Pusher propeller for a 123 g beginner's airplane.

- Takes about 7 mN·m at 8,400 rpm, clockwise as seen from behind, for flight at 7 to 8 m/s.
- Beyond the tips, the nearest structure is the tail boom, 71 mm from the shaft's axis. Ahead, the motor pod ends 1.5 mm short of the hub's seat.
- Drive: it seats on a gear hub 6.1 mm across. From that seat a dog rises 2.3 mm, 5 mm in diameter with flats 3.8 mm apart. The dog's end carries a moulding stub up to 0.5 mm high.
- Shaft 2 mm in diameter; a washer 5 mm across and a nut clamp the hub. The shaft allows a hub 7 mm long.
- Must survive striking grass and be gentle on fingers.
- A spare part as well; 20,000 a year for new airplanes.

Polypropylene bends where a stiffer plastic snaps, and it moulds in one shot with the parting along the blades' twist.

Two blades of 130 mm diameter leave 6 mm from their tips to the boom. They stay within the hub's length, and so pass about 1.6 mm behind the pod. A 70 mm pitch at 8,400 rpm advances 9.8 m/s, which suits the flying speed. The blades are widest, 14.5 mm, about half way out. Their flat face looks aft and the cambered one forward, as a pusher needs. The edges are 0.8 mm blunt, for fingers and for filling.

Each blade weighs about 0.7 g and pulls some 18 N at full speed, under 2 MPa at its root.

The hub is 8 mm across and 7 long. Its pocket fits the dog with 0.08 mm of play all round and is 2.9 mm deep, so the stub stays clear and the hub seats on the shoulder.

The part in FreeCAD (millimetres):

```python
"""Propeller."""

import math
import FreeCAD as App
import Part
from FreeCAD import Vector

SHAFT_D = 2
DOG_D = 5
DOG_FLATS = 3.8
DOG_H = 2.3
GATE_ROOM = 0.6  # the propeller's pocket clears the stub of the gate on the dog's end
PROP_HUB_D = 8
PROP_HUB_L = 7
PROP_D = 130
PROP_PITCH = 70
BLADE = [(2.8, 6, 2), (10, 7.5, 1.8), (20, 12, 1.6), (30, 14.5, 1.4), (40, 14, 1.3), (50, 12, 1.1), (59, 9, 1), (PROP_D / 2, 4.5, 0.9)]  # radius, chord, thickness
BLADE_EDGE, BLADE_STEEPEST = 0.8, 48


def eased(rows, count):
    """Rows at even steps, on curves through the given ones that never overshoot them."""
    steps = [math.hypot(b[0] - a[0], max(abs(v - u) for u, v in zip(a[1:4], b[1:4]))) for a, b in zip(rows, rows[1:])]
    rates = [[(v - u) / h for u, v in zip(a, b)] for a, b, h in zip(rows, rows[1:], steps)]
    slopes = [rates[0], *([2 * p * q / (p + q) if p * q > 0 else 0 for p, q in zip(a, b)] for a, b in zip(rates, rates[1:])), rates[-1]]
    out = []
    for i in range(count):
        s, k = i * sum(steps) / (count - 1), 0
        while k < len(steps) - 1 and s > steps[k]:
            s, k = s - steps[k], k + 1
        t, h = s / steps[k], steps[k]
        out.append([(1 + 2 * t) * (1 - t) ** 2 * a + t * (1 - t) ** 2 * h * p + t * t * (3 - 2 * t) * b + t * t * (t - 1) * h * q
                    for a, b, p, q in zip(rows[k], rows[k + 1], slopes[k], slopes[k + 1])])
    return out


def dog_outline(play):
    r, y = DOG_D / 2 + play, DOG_FLATS / 2 + play
    x = math.sqrt(r * r - y * y)
    return Part.Face(Part.Wire([
        Part.Arc(Vector(x, -y, 0), Vector(r, 0, 0), Vector(x, y, 0)).toShape(),
        Part.makeLine(Vector(x, y, 0), Vector(-x, y, 0)),
        Part.Arc(Vector(-x, y, 0), Vector(-r, 0, 0), Vector(-x, -y, 0)).toShape(),
        Part.makeLine(Vector(-x, -y, 0), Vector(x, -y, 0)),
    ]))


def blade_slope(r):
    return min(PROP_PITCH / (2 * math.pi * r), math.tan(math.radians(BLADE_STEEPEST)))


def blade_section(r, chord, thick):
    """A flat face aft, a cambered back toward the nose, blunt edges along the axis."""
    slope = blade_slope(r)
    stretch = math.hypot(1, slope)
    y, edge = chord / 2 / stretch, BLADE_EDGE * stretch / 2
    at = lambda v, lift: Vector(r, v, PROP_HUB_L / 2 + slope * v + lift)
    back = Part.BSplineCurve()
    back.interpolate(Points=[at(-y, -edge), at(-0.2 * y, edge - thick * stretch), at(y, -edge)], Parameters=[0, 0.4, 1])
    return Part.Wire([back.toShape(), Part.makeLine(at(y, -edge), at(y, edge)), Part.makeLine(at(y, edge), at(-y, edge)), Part.makeLine(at(-y, edge), at(-y, -edge))])


BLADE_ROWS = eased(BLADE, 14)

blade = Part.makeLoft([blade_section(*row) for row in BLADE_ROWS], True, False, False, 8)
hub = Part.makeCone(PROP_HUB_D / 2 - 0.1, PROP_HUB_D / 2, PROP_HUB_L / 2)
hub = hub.fuse(Part.makeCone(PROP_HUB_D / 2, PROP_HUB_D / 2 - 0.1, PROP_HUB_L / 2, Vector(0, 0, PROP_HUB_L / 2))).removeSplitter()
propeller = hub.fuse([blade, blade.rotated(Vector(0, 0, 0), Vector(0, 0, 1), 180)]).removeSplitter()
propeller = propeller.cut(dog_outline(0.08).extrude(Vector(0, 0, DOG_H + GATE_ROOM)))
propeller = propeller.cut(Part.makeCylinder((SHAFT_D + 0.12) / 2, PROP_HUB_L))

result = propeller.removeSplitter()
Part.show(result)
```
